Wanted: the rim of an undriven, steered wheel for a small classroom car.

All depths run outward from the wheel's inner face.
- Tyre: 26 mm wide, hollow rubber. Its beads want a 49 mm seat between two 52 mm flanges, each 1.5 mm thick. Two opposite notches in the beads, 5 mm wide and 1.2 mm deep, can stop it from creeping.
- Hub: a hexagon 12 mm across flats, from 12 to 17.5 mm deep. It centres and turns the rim.
- Axle: a 4 mm end from 17 to 25.5 mm, threaded M4 from 18.5 mm on. The lock nut is 7 mm across flats and 5 mm high, and is worked with a socket spanner.
- Steering parts move inside the wheel: keep a 40 mm bore free over the first 7 mm.
- Nothing may stand out beyond 26 mm.
- A hard landing puts 30 N on one wheel.

The yearly need is 4,000.

The shape is round, detailed and needed by the thousand, so it is moulded in ABS along its axis. The tyre's seat lies between two flanges and cannot release that way, so two slides form it, together with the two keys for the tyre's notches.

The barrel is about 1.5 mm thick and open from inside to a radius of 23 mm, which clears the steering parts. Ten spokes, 3.6 mm wide at the hub and 2.6 mm at the barrel, lie between 17.5 and 24.5 mm deep. They end on a step inside the barrel that thickens it there.

The hexagon enters a socket 4.5 mm deep with a flared mouth. Between it and the nut stays a 2.2 mm web, which the nut clamps against the hexagon's face. The nut sits in an 11.4 mm recess with room for the spanner, and its top stays inside the tyre's outer face.

The model, in FreeCAD:

```python
"""Front rim."""

from math import asin, atan2, cos, pi, radians, sin, tan

import FreeCAD as App
import Part
from FreeCAD import Vector

SIDES = (-1, 1)  # left, right
DRAFT = 1
M4_CLEAR = 4.3
WHEEL_W = 26
RIM_R, BED_R, FLANGE_T, RIM_MOUTH_R, RIM_STEP_R = 26, 24.5, 1.5, 23.1, 22
SPOKE_BACK = 17.5
FRONT_SPOKES, FRONT_SPOKE_FACE, FRONT_SPOKE_W, FRONT_PHASE = 10, 24.5, (3.6, 2.6), 7
FRONT_HUB_R, NUT_SEAT, NUT_RECESS_D = 8.2, 19.7, 11.4
BED_KEY_W, BED_KEY_H = 5, 1.2  # two keys in the bed drive the tyre
HEX_AF = 12
HEX_SOCKET = 4.5


def outline(points):
    """A closed polygon."""
    return Part.makePolygon([*points, points[0]])


def boss(d, start, end, draft):
    """A round boss or hole, d across at its start, that narrows toward its end by the draft."""
    way = end - start
    return Part.makeCone(d / 2, d / 2 - way.Length * tan(radians(draft)), way.Length, start, way)


def turned(profile):
    """Revolves a profile of (radius, z) about the z axis."""
    face = Part.Face(outline([Vector(r, 0, z) for r, z in profile]))
    return face.revolve(Vector(0, 0, 0), Vector(0, 0, 1), 360)


def hexagon(across_flats, z=0):
    r = across_flats / 2 / cos(pi / 6)
    return outline([Vector(r * cos(i * pi / 3), r * sin(i * pi / 3), z) for i in range(6)])


def rim_barrel(step_top):
    """The tyre's bed between two flanges, with a step inside on which the spokes end."""
    lean = 0.1
    barrel = turned([
        (RIM_MOUTH_R, 0), (RIM_R - 0.4, 0), (RIM_R, 0.4), (RIM_R, FLANGE_T - lean), (BED_R, FLANGE_T), (BED_R, WHEEL_W - FLANGE_T),
        (RIM_R, WHEEL_W - FLANGE_T + lean), (RIM_R, WHEEL_W - 0.4), (RIM_R - 0.4, WHEEL_W), (RIM_MOUTH_R + 0.5, WHEEL_W),
        (RIM_MOUTH_R, WHEEL_W - 0.6), (RIM_MOUTH_R - 0.15, step_top), (RIM_STEP_R, step_top - 0.6), (RIM_STEP_R - 0.1, SPOKE_BACK),
        (RIM_MOUTH_R - 0.3, SPOKE_BACK)])
    return barrel.multiFuse(bed_keys(FLANGE_T - 0.5, WHEEL_W - FLANGE_T + 0.5))


def bed_keys(low, high):
    """Two keys, full size at their roots, that narrow outward by 5 degrees of draft."""
    root, top = BED_R - 0.8, BED_R + BED_KEY_H
    lean = (top - root) * tan(radians(5))
    keys = []
    for s in SIDES:
        sections = []
        for i, x in ((0, s * root), (lean, s * top)):
            y = BED_KEY_W / 2 - i
            sections.append(outline([Vector(x, -y, low + i), Vector(x, y, low + i),
                                     Vector(x, y, high - i), Vector(x, -y, high - i)]))
        keys.append(Part.makeLoft(sections, True, True))
    return keys


def star_outline(widths, reach, hub_r, crotch_r, phase, count, z, inset):
    """The outline of the hub and its spokes at height z, drawn in by the inset."""
    # the upper flank of a spoke along x: its lean, its outward normal and its distance from the centre
    lean = atan2((widths[0] - widths[1]) / 2, reach[1] - reach[0])
    normal = Vector(sin(lean), cos(lean), 0)
    flank = reach[0] * sin(lean) + widths[0] / 2 * cos(lean)

    # the crotch's arc touches both the flank and the hub
    angle = asin((flank + crotch_r) / (hub_r + crotch_r)) - lean
    outward = Vector(cos(angle), sin(angle), 0)
    centre = outward * (hub_r + crotch_r)
    r = crotch_r + inset
    middle = normal + outward
    middle.normalize()
    on_hub = centre - outward * r
    on_arc = centre - middle * r
    on_flank = centre - normal * r
    end = reach[1] - inset
    tip = Vector(end, (flank - inset - end * sin(lean)) / cos(lean), 0)

    step = 360 / count
    half_step = radians(step / 2)
    hub_middle = Vector(cos(half_step), sin(half_step), 0) * (hub_r - inset)
    next_hub = App.Rotation(Vector(0, 0, 1), step).multVec(Vector(on_hub.x, -on_hub.y, 0))

    edges = []
    for i in range(count):
        turn = App.Rotation(Vector(0, 0, 1), phase + i * step)

        def upper(p):
            return turn.multVec(p) + Vector(0, 0, z)

        def lower(p):
            return upper(Vector(p.x, -p.y, 0))

        edges += [
            Part.Arc(lower(on_hub), lower(on_arc), lower(on_flank)).toShape(),
            Part.LineSegment(lower(on_flank), lower(tip)).toShape(),
            Part.LineSegment(lower(tip), upper(tip)).toShape(),
            Part.LineSegment(upper(tip), upper(on_flank)).toShape(),
            Part.Arc(upper(on_flank), upper(on_arc), upper(on_hub)).toShape(),
            Part.Arc(upper(on_hub), upper(hub_middle), upper(next_hub)).toShape(),
        ]
    return Part.Wire(edges)


def spoke_star(widths, reach, hub_r, crotch_r, face, phase, count):
    """Tapered spokes round a hub, with rounded crotches; they rise with draft from the plane of their backs."""
    inset = (face - SPOKE_BACK) * tan(radians(2))
    return Part.makeLoft([star_outline(widths, reach, hub_r, crotch_r, phase, count, z, i)
                          for z, i in ((SPOKE_BACK, 0), (face, inset))], True, True)


socket_mouth = SPOKE_BACK - HEX_SOCKET

rim = rim_barrel(21.5)
star = spoke_star(FRONT_SPOKE_W, (6.5, 23.8), FRONT_HUB_R + 0.3, 0.7, FRONT_SPOKE_FACE, FRONT_PHASE, FRONT_SPOKES)
hub = Part.makeCone(FRONT_HUB_R + 0.1, FRONT_HUB_R + 0.2, HEX_SOCKET, Vector(0, 0, socket_mouth))
rim = rim.fuse(star).fuse(hub).removeSplitter()

nut_recess = boss(NUT_RECESS_D + 0.2, Vector(0, 0, FRONT_SPOKE_FACE), Vector(0, 0, NUT_SEAT), DRAFT)
screw_hole = boss(M4_CLEAR, Vector(0, 0, NUT_SEAT), Vector(0, 0, SPOKE_BACK), DRAFT)
socket = Part.makeLoft([hexagon(HEX_AF + 0.8, socket_mouth), hexagon(HEX_AF + 0.25, socket_mouth + 0.4),
                        hexagon(HEX_AF + 0.15, SPOKE_BACK)], True, True)
rim = rim.cut(nut_recess).cut(screw_hole).cut(socket)

result = rim.removeSplitter()
Part.show(result)
```
